- Keeps a motor's iron core and a magnetic bearing's core 16 mm apart inside a pump's column, and lets wires cross between them.
- Datum: the motor core's end face at 0, with the bearing core's face at 16 mm.
- Motor side: end turns 68 mm across stand up to 8 mm. The core is 80.1 mm across with two opposite flats, 36.5 mm from the axis; wires run along these, out to the column's wall.
- Bearing side: the core is 80.1 mm across too, its rim 5.3 mm thick; coils hang down 5.5 mm, within 69 mm across. The wires pass that core at 31.5 mm radius or start at its coils.
- Column: aluminium, bore 80 mm H6, wall 6 mm, lowered over the stack at 140 °C, running at up to 80 °C.
- The part may not turn later, or it would narrow the wires' way. Their PTFE insulation must not be cut.
- Vacuum with nitrogen purge. No load but the clamping of the stack during assembly.
- Needed: 800 a year, two in each pump.

The wires decide the shape. A plain ring with a 76 mm bore would cover the outer 2 mm of the 3.5 mm passage over each motor flat. Two opposite notches, 16 mm wide, open its middle to the full depth. They are 9 mm deep, so the wires can turn inward just above the 8 mm end turns, and 7 mm of unbroken ring remains at the other end.

The notches must stay on the flats, so the column has to shrink onto the ring. An interference of 0.04 mm would not do. The steel cores on both sides are 0.1 mm larger than the column's bore and hold it open by at least 0.1 × 200 × 5.3 / (200 × 5.3 + 69 × 6) = 0.07 mm, and a 6 mm wall hardly dips over the 16 mm between them. A ring of 80.04 mm would sit about 0.03 mm loose, with only the squeeze between the cores to keep it from turning. So I make it 80.12 mm outside, larger than the cores themselves: the column grips it by about 0.05 mm beside the bearing core, and by at least 0.02 mm anywhere. At 140 °C the column's bore opens by 80 × 23.6e-6 × 120 = 0.23 mm and passes freely, with 0.11 mm to spare over 80.12 mm.

The ring is aluminium like the column, so the interference of up to 0.12 mm lasts when both warm up. Round a plain steel ring the column would open by about 0.06 mm at 80 °C and lose half of it.

The 76 mm bore leaves a 2 mm wall and at least 3.5 mm round the windings. I turn the ring from 6061-T6 tube, mill the notches, then tumble it, which takes the sharp edges off where wires cross.

The model, in CadQuery:

```python
"""Core spacer."""

import cadquery as cq

EDGE = 0.3  # broken corners of turned pieces
TIGHT = 0.12  # over the column's bore, which the cores on both sides hold open by 0.07 or more
CORE_D = 80
CORE_SPACER = 16
CORE_SPACER_BORE = 76
SPACER_NOTCH = (16, 9)  # width and depth: opens the wires' way over each motor flat

spacer = (
    cq.Workplane("XY")
    .circle((CORE_D + TIGHT) / 2)
    .circle(CORE_SPACER_BORE / 2)
    .extrude(CORE_SPACER)
    .edges("%CIRCLE")
    .chamfer(EDGE)
)

# its notched end faces the motor
notch = cq.Workplane("XY").box(2 * CORE_D, *SPACER_NOTCH, centered=(True, True, False))

result = spacer.cut(notch)
```
